The fixed infill panels at both ends of a robot's deck need support from the top plate of the frame. Each 6 mm aluminium panel rests on two supports, and the space from the top plate to the panel's underside is 26 mm. At one of the two, a single M4 screw in the middle holds the panel, and a 4 mm pin 60 mm to one side keeps it from turning; one design should serve at both places. Somebody may step on the panel, so allow 1 kN on one support. The lifting table's edges pass 106 mm to either side of this screw and close in at 45° towards the robot's middle. Four are used per robot, 800 a year.

A bent channel does this with one cut and two bends. Its 40 mm wide back carries the panel, and its legs stand on the top plate along their full 150 mm, which keeps almost 8 mm clear of the moving table's slanting edges.

I use 4 mm S235, because the M4 screw needs that much thread. If only 40 mm of the length shared a 1 kN step over the 32 mm between the legs, the back would see 8,000 / 107 = 75 MPa.

A 30 mm tab on each leg drops into a slot in the top plate, so the bracket places itself for welding. The pin's hole is 3.97 mm, reamed for a press fit. A bracket also drops into its slots turned end for end, which would put a single hole 120 mm from its place, so there is a second one 60 mm to the other side of the thread. The pin goes into the one that meets the panel's hole. All four brackets get the thread and both holes, so nobody can fit the wrong one, or fit one the wrong way round. They are powder-coated with the top plate.

CAD program (CadQuery, mm):

```python
"""End bracket, drawn upside down: the face under the panel lies on z = 0, and the tabs point up."""

import cadquery as cq

HEIGHT = 342
PANEL_T = 6
DOWEL_D = 4
DOWEL_Y = 60
TOP_T = 3
TOP_Z = 307
TOP_FACE = TOP_Z + TOP_T
TAB = 30
TAB_SHORT = 0.5
BRACKET_T = 4
BRACKET_W = 40
END_BRACKET_L = 150
RING_PRESS = 0.03  # the pin's hole is this much smaller than the pin
SIDES = (1, -1)  # left, right
LOW = (True, True, False)


def channel(length, width, height, t, radius):
    """A bent U along x, its back on z = 0."""
    outside = cq.Workplane("XY").box(length, width, height, centered=LOW).edges("|X and <Z").fillet(radius + t)
    inside = (
        cq.Workplane("XY", origin=(0, 0, t))
        .box(length, width - 2 * t, height - t, centered=LOW)
        .edges("|X and <Z")
        .fillet(radius)
    )
    return outside.cut(inside)


length = END_BRACKET_L
width = BRACKET_W
height = HEIGHT - PANEL_T - TOP_FACE
t = BRACKET_T
taps = [(0, 0)]
dowels = [(side * DOWEL_Y, 0) for side in SIDES]  # the pin needs one; the other serves a bracket turned end for end

tabs = (
    cq.Workplane("XY", origin=(0, 0, height))
    .pushPoints([(0, side * (width - t) / 2) for side in SIDES])
    .box(TAB, t, TOP_T - TAB_SHORT, centered=LOW)
)

result = (
    channel(length, width, height, t, t)
    .union(tabs)
    .faces("<Z")
    .workplane(origin=(0, 0, 0))
    .pushPoints(taps)
    .hole(4)
    .faces("<Z")
    .workplane(origin=(0, 0, 0))
    .pushPoints(dowels)
    .hole(DOWEL_D - RING_PRESS)
)
```
